This plate clamps a gripper's hollow aluminium beam against a matching plate on the beam's far side. Measure from the beam's centre. The beam is 100 mm high, and two inner webs, 31.5 mm above and below centre, take the squeeze. Eight M10 ties of 8 kN each pass over and under it, at 42 and 85 mm either side and 56 mm up and down. The four inner ties are driven from this plate's outer face; the four outer ones arrive from the far side and end here. From 58 mm above centre upwards a crossbar runs 14 mm behind the beam's back face. The plate also carries a pinion axle on an M10 screw at its centre, and two rack guides, each on two M5 screws at ±15 mm across, 49.2 mm above and below. Twenty a year, indoors.

The ties pull outside the webs, so the plate bends like a beam. Each row of four pulls 32 kN at 24.5 mm from a web.

I use 12 mm S355, 200 × 140 mm, laser-cut. Two windows, 30 × 76 mm, take out 0.4 kg. They leave 140 mm of width to bend, and 130 mm at the centre hole: 32,000 × 24.5/(130 × 12²/6) = 251 MPa from the ties alone, if the whole width shares evenly. Each strip outside a window is only 25 mm wide and has an 8 kN tie of its own; with no help from the middle it sees 8,000 × 24.5/(25 × 12²/6) = 327 MPa. That is high but below the steel's 355 MPa yield, and it is why the windows are narrow and have 12 mm corner radii.

The inner ties get counterbores 17 mm wide and 8.5 mm deep. A 10 mm head then stands 1.5 mm proud and passes under the crossbar.

The four outer holes and the centre hole are threaded M10, and the guide holes M5, so nothing behind the plate needs a nut. Counterbores are milled, and the threads are tapped in a jig.

The model, in CadQuery:

```python
"""Back plate. x runs along the beam and y upright, both from the beam's centre; z = 0 is the face on the beam's back, 50 behind that centre."""

import cadquery as cq


def grid(xs, ys):
    return [(x, y) for x in xs for y in ys]


def both(v, middle=0):
    return (middle - v, middle + v)


CLEAR = {4: 4.5, 5: 5.5, 6: 6.6, 8: 9, 10: 11}
CLAMP_W = 200
CLAMP_H = 140
BACK_T = 12
OUTER_TIES, INNER_TIES = grid(both(85), both(56)), grid(both(42), both(56))
TIE_CBORE = (17, 8.5)  # the inner ties are driven from behind, and their heads pass under the crossbar
MODULE = 2
TEETH = 24
PINION_R = MODULE * TEETH / 2
RACK_H = 20
RACK_BACK = PINION_R + RACK_H - MODULE
GUIDE_Z = RACK_BACK + 7.2
GUIDE_SCREWS = both(15)

GUIDE_TAPS = grid(GUIDE_SCREWS, both(GUIDE_Z))
CLAMP_WINDOWS, CLAMP_WINDOW = grid(both(60), [0]), (30, 76)  # narrow, for the ties bend the plate across them

window = cq.Sketch().rect(*CLAMP_WINDOW).vertices().fillet(12).reset()

plate = (
    cq.Workplane("XY")
    .box(CLAMP_W, CLAMP_H, BACK_T, centered=(True, True, False))
    .edges("|Z")
    .fillet(8)
    .faces(">Z")
    .workplane(origin=(0, 0, BACK_T))
    .pushPoints(CLAMP_WINDOWS)
    .placeSketch(window)
    .cutBlind(-BACK_T)
    .pushPoints([*OUTER_TIES, (0, 0)])
    .hole(10)
    .pushPoints(INNER_TIES)
    .cboreHole(CLEAR[10], *TIE_CBORE)
    .pushPoints(GUIDE_TAPS)
    .hole(5)
)

result = plate
```
